To set a robot's joints to zero, the fitter lines up fine marks on neighbouring links by eye. Three joints need a pair of marks each. One more goes on the tool flange, against a dimple on the wrist. That makes seven on an arm and 2,800 a year, and all should be the same part.

Each sits on a flat with two M3 threads, 14 mm apart and at least 5 deep. The elbow joint's two flats are left as cast, and the other five are machined. The datum is the midpoint between the two threads, and the line to read passes through it, square to the line through the threads. The smallest flats are 24 mm long, along the threads, and 10.7 wide. The marks are read at radii from 39 mm up, where they should show a third of a degree.

There is no load. They stand in abrasive dust and spray, next to painted castings, and must stay legible for the robot's life.

At a radius of 39 mm, a third of a degree is 0.23 mm. A line 0.2 mm wide can be read to that. It is engraved 0.3 mm deep, so that wear and dirt don't wipe it out, and it runs across the full width, so that it reaches the edge facing the other mark.

The plate is 22 x 10 mm with 1.5 mm corners, which fits the smallest flat with some margin on every side. Two 3.4 mm holes match the threads and leave 0.2 mm each way to nudge the line into place before tightening.

I choose stainless steel 304, as it needs no paint that would fill the line, and it doesn't rust in spray. At 2 mm thick it stays flat under its screws. The laser cuts the outline and the holes and engraves the line in one set-up, so the line is true to the holes. Tumbling then takes off the burrs.

The part in build123d (millimetres):

```python
"""Zero mark. Two of these, with their engraved ticks in line, set J3 to 180 degrees, or J4 or J5 to 0; the one on the tool flange meets the wrist's dimple."""

import math
from build123d import *

CLEAR = {3: 3.4, 4: 4.5, 5: 5.5, 6: 6.6, 8: 9, 10: 11}


def polar(r, angle, centre=(0, 0)):
    return centre[0] + r * math.cos(math.radians(angle)), centre[1] + r * math.sin(math.radians(angle))


def ring(d, count, start=0, centre=(0, 0)):
    return [polar(d / 2, start + 360 * k / count, centre) for k in range(count)]


SHEET = 2
MARK_L, MARK_W, MARK_PITCH = 22, 10, 14
ADD, CUT = Mode.ADD, Mode.SUBTRACT


def square_to(axis, height=0):
    """The sketch plane square to an axis: its coordinates are (y, z) for "x", (x, z) for "y" and (x, y) for "z"."""
    return {"x": Plane.YZ.offset(height), "y": Plane.XZ.offset(-height), "z": Plane.XY.offset(height)}[axis]


def point(axis, height, spot=(0, 0)):
    return square_to(axis, height).from_local_coords(spot)


def slab(axis, sketch, start, end, mode=ADD, taper=0):
    """Extrudes a sketch along an axis; with taper it narrows toward the end."""
    way = point(axis, end) - point(axis, start)
    for face in sketch.faces():
        face = square_to(axis, start) * face
        face = face if face.normal_at().dot(way) > 0 else -face
        extrude(face, amount=way.length, taper=taper, mode=mode)


def block(xs, ys, zs, mode=ADD):
    with Locations((sum(xs) / 2, sum(ys) / 2, sum(zs) / 2)):
        Box(*(abs(b - a) for a, b in (xs, ys, zs)), mode=mode)


def outline(corners):
    """A polygon; a third number rounds that corner."""
    with BuildSketch() as sketch:
        area = sum(a[0] * b[1] - a[1] * b[0] for a, b in zip(corners, [*corners[1:], corners[0]]))
        Polygon(*[c[:2] for c in (corners if area > 0 else corners[::-1])], align=None)
        for x, y, r in (c for c in corners if len(c) == 3):
            fillet(sketch.vertices().sort_by_distance((x, y, 0))[0], r)
    return sketch.sketch


def oblong(xs, ys, r):
    return outline([(xs[0], ys[0], r), (xs[1], ys[0], r), (xs[1], ys[1], r), (xs[0], ys[1], r)])


def pierced(shape, *sets):
    """A flat outline with round holes: (diameter, places)."""
    with BuildSketch() as sketch:
        add(shape)
        for d, spots in sets:
            with Locations(*spots):
                Circle(d / 2, mode=CUT)
    return sketch.sketch


with BuildPart() as mark:
    slab("z", pierced(oblong((-MARK_L / 2, MARK_L / 2), (-MARK_W / 2, MARK_W / 2), 1.5), (CLEAR[3], ring(MARK_PITCH, 2))), 0, SHEET)
    block((-0.1, 0.1), (-MARK_W / 2, MARK_W / 2), (SHEET - 0.3, SHEET), CUT)

result = mark.part
```
